When we weld a drive plate into a bought wheel, something has to hold it centred, square and at the right depth, with no fitting by hand. That something stays in the wheel afterwards. Four a year.

Datum is the plate's face toward the wheel. The plate is 3.175 mm thick with a 25 mm reamed hole. The wheel's hub is 38.1 mm outside and ends in a bearing flange of the same diameter, 3 mm thick; the flange's face must end up 10 mm from the datum. On the plate's far side sits a plastic pulley with a 25.2 mm bore, 17.8 mm deep, to be centred by the same part.

A fixed 19.05 mm axle runs through everything and must not be touched. In tight turns about 140 N of side thrust passes from hub to plate. The rover works outdoors.

Every face that matters here is round or square to one axis, so it is a lathe job, in free-cutting 11SMnPb30, zinc plated against the weather.

One end is a cup, 38.3 mm inside and 8 mm deep. It takes the 3 mm flange and 5 mm of the hub behind it, which centres the plate within 0.1 mm. The wall alone would not square it: 0.2 mm of play over 7.5 mm of straight wall is a lean of 1.5°. The cup's floor does that, lying flat on the flange, so the plate is held hard against the hub while it is welded. The cup's floor is 10 mm from the shoulder that meets the plate, so depth needs no measuring. The side thrust goes through the same two faces.

A 25.06 mm seat presses into the plate's hole with 0.06 mm of interference. Past the plate the spigot drops to 24.8 mm, so it enters the hole freely and then pilots the pulley with 0.2 mm a side. It ends 20 mm from the shoulder, 1 mm short of the pulley bore's floor.

The 20.5 mm bore clears the axle by 0.7 mm all round.

The model, in FreeCAD:

```python
"""Centring bush. The shoulder lies on the torque plate at z = 0, and the cup's floor on the flange of the wheel's own bush."""

import FreeCAD as App
import Part
from FreeCAD import Vector

SHEET = 3.175
HUB_D = 38.1
CENTRE_BORE, CENTRE_PRESS, CENTRE_PILOT_D, CENTRE_PILOT_L, CENTRE_CHAMFER = 25, 0.06, 24.8, 20, 0.5
CUP_D, CUP_BORE, CUP_DEEP, CUP_FLOOR, AXLE_CLEAR = 44, HUB_D + 0.2, 8, 10, 20.5


def turned(*profile):
    """A round piece from its half section, as (radius, z)."""
    points = [Vector(x, 0, z) for x, z in profile]
    face = Part.Face(Part.makePolygon(points + points[:1]))
    return face.revolve(Vector(0, 0, 0), Vector(0, 0, 1), 360)


bore, pilot, seat, r, cup = (d / 2 for d in (AXLE_CLEAR, CENTRE_PILOT_D, CENTRE_BORE + CENTRE_PRESS, CUP_D, CUP_BORE))
top, edge = CUP_FLOOR + CUP_DEEP, CENTRE_CHAMFER

result = turned((bore, -CENTRE_PILOT_L), (pilot - edge, -CENTRE_PILOT_L), (pilot, edge - CENTRE_PILOT_L), (pilot, -SHEET - edge), (seat, -SHEET), (seat, 0), (r - edge, 0), (r, edge),
              (r, top - edge), (r - edge, top), (cup + edge, top), (cup, top - edge), (cup, CUP_FLOOR), (bore, CUP_FLOOR))
Part.show(result)
```
